Two M12 proximity switches must tell whether a gripper is shut or open by watching an 8 mm steel pin that moves with its arm. Take the pin's shut position as datum: open, it stands 3.4 mm further back and 10.3 mm higher. The part asked for holds both switches, pointing forward at the pin's flank. It stands on the outer face of a steel foot, past which the pin sticks out 24 mm. The foot begins 30 mm behind the datum, is 26 mm long, and reaches from 3.5 to 32.5 mm below it. Each switch needs room for nuts 17 mm across flats. The gripper shakes at 3 g in oily air. Quantity: 500 a year.

The pin moves only 10.9 mm, less than the width of one switch nut, so on a flat plate the two nuts would stand close together, with little room for a spanner. I bend the plate by 25 degrees instead. The holes then lie 33 mm apart, while the axes draw together towards the pin. Each passes about 4 mm from its own pin position and 14 mm from the other, so only one switch sees the pin at each end.

The legs are 30 and 23.5 mm long. Both 12.2 mm holes are centred 15 mm out from the foot, which leaves the nuts free of it and faces the switches to the pin's flank, not its tip. The plate ends 24.5 mm out, just past the pin's end. From plate to the pin's flank is about 30 mm, bridged by the switches' own threads.

It is 3 mm S355, cut by laser, bent once with a 3 mm inside radius, and welded to the foot.

The model, in build123d:

```python
"""Bracket blade. The upper leg lies along x; the lower one is bent up from it.

As welded, x points down, leaning 19 degrees forward, y straight out from the foot, and z forward to the pin's side.
The origin lies in the plane of the foot's outer face, 42.8 mm behind the pin's shut position and 10.5 mm above it.
"""

from math import cos, radians, sin, tan
from build123d import *

PLATE_T = 3
BLADE_W, BLADE_LEGS, BLADE_BEND, BLADE_R = 24.5, (30, 23.5), 25, 3
SENSOR_D, SENSOR_OUT, SENSOR_IN = 12.2, 15, (9.5, 10.5)  # for M12 proximity switches


def polar(start, length, angle):
    return (start[0] + length * cos(radians(angle)), start[1] + length * sin(radians(angle)))


def outline(corners, plane=Plane.XY):
    """A sketch through corners (x, y) or (x, y, radius)."""
    with BuildSketch(plane) as sketch:
        with BuildLine():
            Polyline(*[c[:2] for c in corners], close=True)
        make_face()
        for x, y, radius in (c for c in corners if len(c) == 3):
            fillet(sketch.vertices().sort_by_distance((x, y, 0))[0], radius)
    return sketch.sketch


knee = (BLADE_LEGS[0], PLATE_T)
end = polar(knee, BLADE_LEGS[1], BLADE_BEND)
heel = (knee[0] + PLATE_T * tan(radians(BLADE_BEND / 2)), 0)
with BuildPart() as blade:
    extrude(outline([(0, 0), (*heel, BLADE_R + PLATE_T), polar(end, PLATE_T, BLADE_BEND - 90), end, (*knee, BLADE_R), (0, PLATE_T)],
                    Plane.XZ), BLADE_W, dir=(0, 1, 0))
    x, z = polar(end, -SENSOR_IN[1], BLADE_BEND)
    with Locations(Location((SENSOR_IN[0], SENSOR_OUT, PLATE_T)), Location((x, SENSOR_OUT, z), (0, -BLADE_BEND, 0))):
        Hole(SENSOR_D / 2)

result = blade.part
```
